Four motor arms meet under the deck of a small quadcopter. This part lines them up and clamps them from below. We need 400 a year.

Datum: the craft's centre, at the arms' underside, x across the craft. The arms are flat, 3 mm thick and 10 mm wide, with parallel sides from 7.7 to 24.6 mm out. They point 36 degrees fore and aft of the x axis, on both sides. Each takes two M3 × 10 screws from below, 7.5 and 20.5 mm from the centre. Their nuts sit in the deck above, and the nut threads end 7 mm above the datum; the screws must fill them.

No arm may swing more than a quarter of a degree, or the propellers come too close. A hard landing lifts an arm with 50 N, 96 mm out, and pries its root down on this part. It is used outdoors, and every gram counts.

Screws alone can't hold the angle: 0.2 mm of play over the 13 mm between them allows 0.9 degrees. So the plate has two crossing channels, 10.05 mm wide, with walls 1 mm high. They guide each arm from 7.7 to 24 mm out, and 0.05 mm over 16.3 mm is 0.18 degrees. The walls stay below the arms' tops, so the deck still clamps the arms and not the plate.

I rout it from 7075-T6. Both flanks of a channel are finished from one zero, since their spacing is what matters. The floor is 2 mm thick, which lets an M3 × 10 screw stand 1 mm past its nut. The walls are 1.2 mm thick beside the arms. A 7 × 6 mm window between each pair of screws and a 7 mm hole in the middle take off weight where no screw bears.

The model, in CadQuery:

```python
"""Clamp plate. z = 0 is its underside; the datum, the arms' underside, is at z = 2."""

import math
import cadquery as cq

CORNERS = [(1, 1), (-1, 1), (1, -1), (-1, -1)]
SIDES = (-1, 1)  # signs for the two corners at each arm's end, and for the two channels' slants
M3_CLEAR = 3.2
CLAMP_T = 2
ARM_ANGLE = 36
ROOT_W = 10
CHANNEL_H, CHANNEL_PLAY, CHANNEL_WALL, CLAMP_R = 1, 0.05, 1.2, 24  # the roots lie in channels of the clamp plate, which keep each within 0.2 degrees
ARM_SCREW_R = (7.5, 20.5)
CLAMP_SLOT = (7, 6)
CLAMP_BORE = 7


def polar(r, angle):
    return r * math.cos(math.radians(angle)), r * math.sin(math.radians(angle))


def four(x, y):
    return [(i * x, j * y) for i, j in CORNERS]


def rounded(corners, height):
    """A prism on the polygon through (x, y, corner radius)."""
    body = cq.Workplane("XY").polyline([c[:2] for c in corners]).close().extrude(height)
    for x, y, r in corners:
        body = body.edges(cq.selectors.NearestToPointSelector((x, y, height / 2))).fillet(r)
    return body


def symmetric(half):
    return half + [(-x, y, r) for x, y, r in reversed(half) if x]


ARM_SCREWS = [p for r in ARM_SCREW_R for p in four(*polar(r, ARM_ANGLE))]
ROOT_SLOT_R = sum(ARM_SCREW_R) / 2

# aligns the four arm roots, and clamps them against the deck from below
half, (cos, sin) = (ROOT_W + CHANNEL_PLAY) / 2 + CHANNEL_WALL, polar(1, ARM_ANGLE)
quarter = [(0, half / cos, 4), *[(CLAMP_R * cos + side * half * sin, CLAMP_R * sin - side * half * cos, 1) for side in SIDES]]
edge = symmetric([*quarter, (half / sin, 0, 4.5), *[(x, -y, r) for x, y, r in reversed(quarter)]])
plate = rounded(edge, CLAMP_T + CHANNEL_H)
for side in SIDES:
    angle = side * ARM_ANGLE
    x, y = polar(ROOT_SLOT_R, angle)
    channel = (
        cq.Workplane("XY", origin=(0, 0, CLAMP_T))
        .box(3 * CLAMP_R, ROOT_W + CHANNEL_PLAY, CHANNEL_H, centered=(True, True, False))
        .rotate((0, 0, 0), (0, 0, 1), angle)
    )
    plate = plate.pushPoints([(x, y), (-x, -y)]).slot2D(*CLAMP_SLOT, angle).cutThruAll().cut(channel)
plate = (
    plate.pushPoints([(0, 0)]).circle(CLAMP_BORE / 2).cutThruAll()
    .pushPoints(ARM_SCREWS).circle(M3_CLEAR / 2).cutThruAll()
)

result = plate
```
